This part holds an actuator's complete drive in its barrel. Datum: the barrel's rear face.

- The drive ends 2.7 mm inside the barrel in a steel face, 8.22 to 8.9 across. It pushes rearward with 200 N, and 560 in a shock.
- The barrel is threaded M9.5 x 0.5 to a depth of 3.5; lengthwise grooves interrupt a quarter of the thread.
- A motor 8.0 across stands in the middle and runs on far to the rear, so any tool must reach past it.
- Behind the barrel, two plates with 9.5 bores, from 0 to 1.7 and from 1.7 to 2.5, need centring on this part.
- Circuit boards begin at 2.6, and a sensor strip passes 5.1 below the axis.
- The workshop must be able to undo it. 2,000 a year.

The motor leaves only a thin ring of space, so the part is a threaded tube: 9.46 mm outside, 8.04 inside and 5.1 long. It bears on the drive with its front face and ends 2.4 behind the barrel, just ahead of the boards.

Of its 3.2 mm of thread, 2.7 engage. Less the quarter lost to the grooves, that gives about 30 mm² in shear, 7 MPa at 200 N and 19 in a shock. Under the thread the wall is down to some 0.42 mm, or 11 mm², and carries 18 MPa. In a shock this becomes 50, which 7075 takes easily.

The rear 1.9 mm stay plain and centre both plates, so no separate pilot is needed. Four slots, 1.5 wide and 0.7 deep, take a tubular face key that slips over the motor. The ring is turned and threaded on the bar in one chucking, then slotted on the mill.

The part in build123d (millimetres):

```python
"""Clamp ring. Screwed into the barrel with a face key, it holds the drive in place and takes its whole rearward thrust.

Z = 0 is the ring's front face, 2.7 mm inside the barrel's rear face; Z runs to the rear.
"""

from build123d import *

BASE = (Align.CENTER, Align.CENTER, Align.MIN)
LEAD_IN = 0.2
FIT = 0.04
EDGE = 0.1
CLAMP_D = 9.5
CLAMP_L = 5.1
CLAMP_SLOT_W = 1.5
CLAMP_SLOT_L = 0.7
CLAMP_SLOTS = 4
MOTOR_D = 8


def half_section(*points):
    """The half section of a turned piece, as (diameter, z)."""
    with BuildSketch(Plane.XZ) as s:
        Polygon(*[(d / 2, z) for d, z in points], align=None)
    return s.sketch


d, bore = CLAMP_D - FIT, MOTOR_D + FIT
with BuildPart() as p:
    revolve(half_section((bore + 2 * EDGE, 0), (d - 2 * LEAD_IN, 0), (d, LEAD_IN), (d, CLAMP_L - LEAD_IN), (d - 2 * LEAD_IN, CLAMP_L), (bore, CLAMP_L),
                         (bore, EDGE)), Axis.Z)
    with Locations((0, 0, CLAMP_L - CLAMP_SLOT_L)), PolarLocations(d / 2, CLAMP_SLOTS):
        Box(d / 2, CLAMP_SLOT_W, CLAMP_SLOT_L, align=BASE, mode=Mode.SUBTRACT)

result = p.part
```
